- Leads cables and air tubes out of the top of a router's carriage hood. It must stay in place, wired, when the hood's roof is taken off.
- Datum: x from the carriage's middle, y rearward from the carriage plate's back.
- Supports: two posts, tops 15 x 30 mm, with M5 threads at (±138.5, 15).
- Hood sides: inner faces at x = ±146. Roof: its front edge at y = 108; it rests on this part and is screwed to it.
- Z motor above: 110 mm wide about x = 0. It and its mounting plate reach back to y = 10.
- To pass: a spindle cable in 24 mm conduit and a fan cable in 16 mm conduit, which loop forward past the motor; the Z motor's cable; two 6 mm air tubes to cylinders at x = ±120. All glands are M25.
- The hood is earthed here.
- Allow 100 N pull. 200 a year.

If the cables left through the roof, every service would start by unwiring it. So they get a plate of their own, 292 x 130 mm, that stands on the two posts. The roof laps its rear edge by 22 mm and is held by two M5 threads in it.

The conduits have to pass beside the motor. With the spindle's gland at x = -75, its 24 mm conduit clears the 55 mm half-width by 8 mm; the fan's sits at x = 80. The Z motor's gland is at y = 32, behind the mounting plate. The air tubes go through 11 mm holes at x = ±120, in line with their cylinders.

It is 4 mm S235. That gives M5 five turns of thread. With the roof on, 100 N in the middle of the 277 mm span makes about 25 MPa across the gland hole. Outline and holes are laser-cut. The powder coat is masked at the screws and at the 6.6 mm earth hole, since paint would break the circuit.

The part in CadQuery (millimetres):

```python
"""Gland plate."""

import cadquery as cq


def grid(xs, ys):
    return [(x, y) for x in xs for y in ys]


def pair(half, middle=0):
    return (middle - half, middle + half)


CLEAR = {4: 4.5, 5: 5.5, 6: 6.6, 8: 9, 10: 11}
CARRIAGE_W = 292
HOOD_GLANDS, GLAND_D = [(-75, 80), (0, 32), (80, 75)], 25  # spindle, Z motor, fan
GLAND_PLATE_D = 130
GLAND_PLATE_T = 4
ROOF_SCREWS = grid(pair(100), [119])
AIR_WAYS = grid(pair(120), [62])
HOOD_POST = (15, 30, 227)
HOOD_POST_X = (CARRIAGE_W - HOOD_POST[0]) / 2
HOOD_EARTH = (-132, 95)

POST_TOPS = grid(pair(HOOD_POST_X), [HOOD_POST[1] / 2])

t = GLAND_PLATE_T
result = (
    cq.Workplane("XY")
    .box(CARRIAGE_W, GLAND_PLATE_D, t, centered=(True, False, False))
    .faces(">Z")
    .workplane(origin=(0, 0, t))
    .pushPoints(HOOD_GLANDS)
    .hole(GLAND_D + 0.5)
    .pushPoints(AIR_WAYS)
    .hole(11)
    .pushPoints(POST_TOPS)
    .hole(CLEAR[5])
    .pushPoints(ROOF_SCREWS)
    .hole(5)
    .pushPoints([HOOD_EARTH])
    .hole(CLEAR[6])
)
```
